- Job: closes the front of a transport robot's chassis and carries its two front casters, each loaded with up to 500 N.
- Datum: robot's middle on the ground; x forward, y sideways, z up, in mm.
- Chassis tray, 3 mm steel: inner walls at y ±176, ending at x 275 above z 60 and at x 208 below; floor's upper face at z 23, ending at x 208. Lift parts reach x 190.
- Casters: top plates at z 80, four M6 on 44 × 44 about (270, ±120). Their wheels swing within a 51 radius. They must be changeable from below.
- Above: computer at z 83, four M5 on 40 × 100 about (248, 0); two driver boards at z 90, each on four M3 standoffs, 66 × 48 about (248, ±110).
- Bumper: M4 mounts at (332, ±104) and (227, ±164); M12 switch facing forward at z 39; end stop at x 314, y ±40.
- Drop sensors: M3 at (312, ±135) and (324, ±135).
- Fascia bracket: M3 at (298, ±40). End cover screws: 3.5 mm at (326, ±124).
- Two 10 mm cable holes at (301, ±69).
- 500 a year, indoors.

One piece has to join floor, caster plates and bumper stop, so I bend it from a single 3 mm S235 blank, laser-cut with its holes, some of which are then reamed or tapped. It is welded into the tray.

A riser stands on the floor at x 200 to 203, 5 mm short of the floor's edge. Its lower corners are cut off by 6 mm to clear the tray's bends. From its top, a shelf 351 wide fills the space between the walls, with its underside at z 80 for the casters. Riser and shelf have 0.5 mm of play on each side, which the welds bridge: at the full 352 they would jam if the tray is bent a little narrow.

At the front the shelf splits. Two wings run on to x 340 for bumper mounts and drop sensors. Between them a nose bends down to z 27 for switch and end stop. It is only 110 wide, because the caster wheels swing in to y 69 and forward to x 321.

The driver boards cover some caster screws, so the M6 holes are 8.7 mm, for clinch nuts. A caster then comes off from below.

CAD program (OpenSCAD, mm):

```openscad
// Cross member.

$fn = 96;
eps = 0.01;

SHEET = 3;
PAN_Z = 23;
SHELF_Z = 83;
TRAY_Y = 176;
PLAY = 0.5;  // on each side of riser and shelf, for a tray that is bent a little narrow
RISER_X = 200;
NOSE_X = 314;
NOSE_HALF = 55;
NOSE_Z = 27;
WING = [[NOSE_X, 95], [340, 95], [340, 128], [292, TRAY_Y]];
SHELF_OPENING = [76, 80];
COVER_BOSS_AT = [326, 124];
MOUNTS_AT = [[332, 104], [227, 164]];
GROMMET_AT = [301, 69];
GROMMET_HOLE = 10;
BRACKET_FIX = [298, 40];
SWITCH_Z = 39;
SWITCH_HOLE = 12.2;
DROP_AT = [318, 135];  // ahead of the casters and outside their track
DROP_FIX = [[-6, 0], [6, 0]];
// clearance holes
CLEAR_M3 = 3.4;
CLEAR_3_5 = 3.9;
// holes for self-clinching nuts
CLINCH_M4 = 5.4;
CLINCH_M5 = 6.4;
CLINCH_M6 = 8.7;
CASTER_X = 270;
CASTER_Y = 120;
CASTER_FIX = 44;
BAY_X = 248;  // the shelf's opening, with the computer's four screws
BAY_FIX = [40, 100];
DRIVER_FIX = [66, 48];
DRIVER_AT = [248, 110];
SIGNS = [1, -1];

// The four corners of a rectangle.
function grid(size, centre = [0, 0]) =
    [for (u = SIGNS, v = SIGNS) centre + [u * size[0] / 2, v * size[1] / 2]];

// Each point, left and right.
function both(points) = [for (p = points, s = SIGNS) [p[0], s * p[1]]];

function reversed(list) = [for (i = [len(list) - 1 : -1 : 0]) list[i]];

CASTER_SCREWS = both([for (p = grid([CASTER_FIX, CASTER_FIX])) [CASTER_X, CASTER_Y] + p]);
DROP_SCREWS = both([for (p = DROP_FIX) DROP_AT + p]);
DRIVER_POSTS = both(grid(DRIVER_FIX, DRIVER_AT));
BAY_SCREWS = grid(BAY_FIX, [BAY_X, 0]);

STANDOFF_HOLE = 4.2;

relief_x = NOSE_X - 3 * SHEET - 1;
relief_y = NOSE_HALF + 4;
half = concat([[RISER_X, TRAY_Y]], reversed(WING), [[NOSE_X, relief_y], [relief_x, relief_y]]);

// A rectangle right of and below the origin, with its top left corner rounded.
module rounded_corner(across, down, r) {
    hull() {
        translate([r, -r]) circle(r);
        translate([0, -down]) square([across, down - r]);
        translate([r, -down]) square([across - r, down]);
    }
}

// The section of a bent sheet, with the outside of its bend at the origin.
module bent_section(across, down) {
    difference() {
        rounded_corner(across, down, 2 * SHEET);
        translate([SHEET, -SHEET]) rounded_corner(across, down, SHEET);
    }
}

// Extrudes an XZ section to both sides of the middle.
module across_tray(half_width) {
    rotate([90, 0, 0]) linear_extrude(2 * half_width, center = true) children();
}

module riser_and_shelf() {
    difference() {
        intersection() {
            across_tray(TRAY_Y - PLAY)
                translate([RISER_X, SHELF_Z])
                    bent_section(WING[1][0] - RISER_X, SHELF_Z - PAN_Z);
            linear_extrude(SHELF_Z + eps)
                polygon(concat(half, [for (p = reversed(half)) [p[0], -p[1]]]));
        }
        // the riser clears the tray's bends
        for (s = SIGNS)
            translate([RISER_X + SHEET / 2, s * (TRAY_Y - PLAY), PAN_Z])
                rotate([45, 0, 0])
                    cube([SHEET + 2 * eps, 2 * SHEET * sqrt(2), 2 * SHEET * sqrt(2)], center = true);
    }
}

module nose() {
    across_tray(NOSE_HALF)
        translate([NOSE_X, SHELF_Z])
            mirror([1, 0])
                bent_section(NOSE_X - relief_x + eps, SHELF_Z - NOSE_Z);
}

module discs(points, d) {
    for (p = points) translate(p) circle(d = d);
}

module shelf_holes() {
    translate([BAY_X, 0]) offset(r = 4) offset(delta = -4) square(SHELF_OPENING, center = true);
    discs(BAY_SCREWS, CLINCH_M5);
    discs(both(MOUNTS_AT), CLINCH_M4);
    discs(both([BRACKET_FIX]), 3);
    discs(DROP_SCREWS, CLEAR_M3);
    discs(both([COVER_BOSS_AT]), CLEAR_3_5);
    discs(both([GROMMET_AT]), GROMMET_HOLE);
    discs(CASTER_SCREWS, CLINCH_M6);
    discs(DRIVER_POSTS, STANDOFF_HOLE);
}

difference() {
    union() {
        riser_and_shelf();
        nose();
    }
    translate([0, 0, SHELF_Z - SHEET - eps])
        linear_extrude(SHEET + 2 * eps) shelf_holes();
    translate([NOSE_X - SHEET - eps, 0, SWITCH_Z])
        rotate([0, 90, 0]) cylinder(d = SWITCH_HOLE, h = SHEET + 2 * eps);
}
```
